In a prosthetic finger, this piece joins the fingertip to the middle joint. Measured from the joint's axis, x toward the tip and z to the back of the finger, it works in a fork 10.2 mm wide, on a 2 mm rod with two bushes 3.5 mm in diameter and 2.5 mm long. A cord pulls it closed with up to 630 N, on a 3 x 10 mm pin at x = 5.6, z = -2.4. A return spring 2.8 mm in diameter runs along the middle, from a 1.5 mm pin in the fork at x = 3.3, z = 2, to an anchor in the fingertip at x = 26, z = -1.6. The fingertip's plastic core begins at x = 9, where it is 12 mm wide and 12 mm high, and has to be carried from inside. The pad takes 67 N, 37 mm out. We need 800 a year, for use in sweat.

The pad load makes 2.5 N m at the joint, and bushes and cord pin need firm bores, so the joint is metal: 7075-T6, milled and anodised.

Two cheeks stand 3.5 mm apart and let the spring run between them. They fill the fork to 9.7 mm, and their lower edge swells round the cord's pin. The fork's walls keep that pin from sliding out.

From x = 9 a tang 6.6 mm wide runs 13 mm into the core. It tapers from 5 to 2.6 mm in height, so the core seats as on a wedge and the spring pulls it tighter; glue does the rest. A web under the spring ties the cheeks where the tang begins. There 67 N x 28 mm gives about 120 MPa, before the sharp step raises it. Past the web the bare cheeks are weaker, and rely on the core to share the load.

The top of the neck lies at z = 1.1, just under the fork's pin, and lands on it slightly past straight.

CAD program (build123d, mm):

```python
"""Tip link. Two cheeks beside the spring, joined by a web under it. Just past straight, its neck lands on the fork's pin."""

import math
from build123d import *

CUT = Mode.SUBTRACT
HALF = 6.4
FORK_HALF = 5.1
TIP_BUSH_D = 3.5
TENDON_PIN_D = 3
TENDON_TO = (5.6, -2.4)
CORNER_R = 1.6
RUN = 0.04
TONGUE_HALF = FORK_HALF - 0.25
HUB_R = 2.9
SPRING_SLOT = 1.75
NECK_TOP, NECK_FOOT, TANG_END, TANG_HALF, LINK_WEB = 1.1, -3.9, (22, -1.5), 3.3, (8.7, 13, -1.4)  # the link yields at 135 N on the pad
KEEL_FOOT = -5.4
KEEL_R = 2.7
TIP_CORE = [(9, 6.1, -5.9, 6.2, 2.6), (15, 5.4, -4.8, 5.8, 2.4), (23, 5, -4.3, 5.3, 2.3), (32, 4.2, -4.1, 3.4, 2.3), (39, 2.8, -3.9, 0.8, 2.2)]


def polar(r, degrees):
    return r * math.cos(math.radians(degrees)), r * math.sin(math.radians(degrees))


def block(x0, x1, y0, y1, z0, z1, mode=Mode.ADD):
    """A box between those faces, in the part that is being built."""
    with Locations(((x0 + x1) / 2, (y0 + y1) / 2, (z0 + z1) / 2)):
        Box(abs(x1 - x0), abs(y1 - y0), abs(z1 - z0), mode=mode)


def barrel(d, start, end, mode=Mode.ADD, at=Location()):
    """A round boss, or with CUT a hole, between two points."""
    way = Vector(end) - Vector(start)
    add(at * Solid.make_cylinder(d / 2, way.length, Plane(start, z_dir=way)), mode=mode)


def cross_hole(d, x, z):
    barrel(d, (x, -30, z), (x, 30, z), CUT)


def outline(*corners):
    """A face through corners (u, v) or (u, v, radius)."""
    face = Face(Wire.make_polygon([c[:2] for c in corners]))
    for u, v, r in (c for c in corners if len(c) > 2):
        face = face.fillet_2d(r, [face.vertices().sort_by_distance((u, v, 0))[0]])
    return face


def oblong(u0, u1, v0, v1, r):
    return outline((u0, v0, r), (u1, v0, r), (u1, v1, r), (u0, v1, r))


def prism(face, axis, a, b, mode=Mode.ADD, at=Location()):
    """Extrudes a sketch from a to b along x (sketch in y, z), y (in x, z) or z (in x, y)."""
    plane, way = {"x": (Plane.YZ, (1, 0, 0)), "y": (Plane.XZ, (0, 1, 0)), "z": (Plane.XY, (0, 0, 1))}[axis]
    for f in face.faces():
        add(at * Solid.extrude(Pos(Vector(way) * a) * (plane * f), Vector(way) * (b - a)), mode=mode)


def tang(longer=0):
    root, (end, foot) = TIP_CORE[0][0], TANG_END
    return [(root, NECK_FOOT), (end + longer, foot + longer * (foot - NECK_FOOT) / (end - root)), (end + longer, NECK_TOP)]


root, (start, end, top) = TIP_CORE[0][0], LINK_WEB
with BuildSketch() as side:
    Circle(HUB_R)
    add(outline(polar(HUB_R, -112), (TENDON_TO[0], KEEL_FOOT, KEEL_R), *tang(), (0, NECK_TOP)))
    fillet(side.vertices().sort_by_distance((HUB_R, NECK_TOP, 0))[0], CORNER_R)
with BuildPart() as piece:
    prism(side.sketch, "y", -TONGUE_HALF, TONGUE_HALF)
    for s in (-1, 1):
        block(root, 30, s * TANG_HALF, s * HALF, -9, 9, CUT)
    block(-9, 30, -SPRING_SLOT, SPRING_SLOT, top, 9, CUT)
    for ends in ((-9, start), (end, 30)):
        prism(oblong(*ends, -SPRING_SLOT, SPRING_SLOT, CORNER_R), "z", -9, 9, CUT)
    cross_hole(TIP_BUSH_D, 0, 0)
    cross_hole(TENDON_PIN_D + RUN, *TENDON_TO)

result = piece.part
```
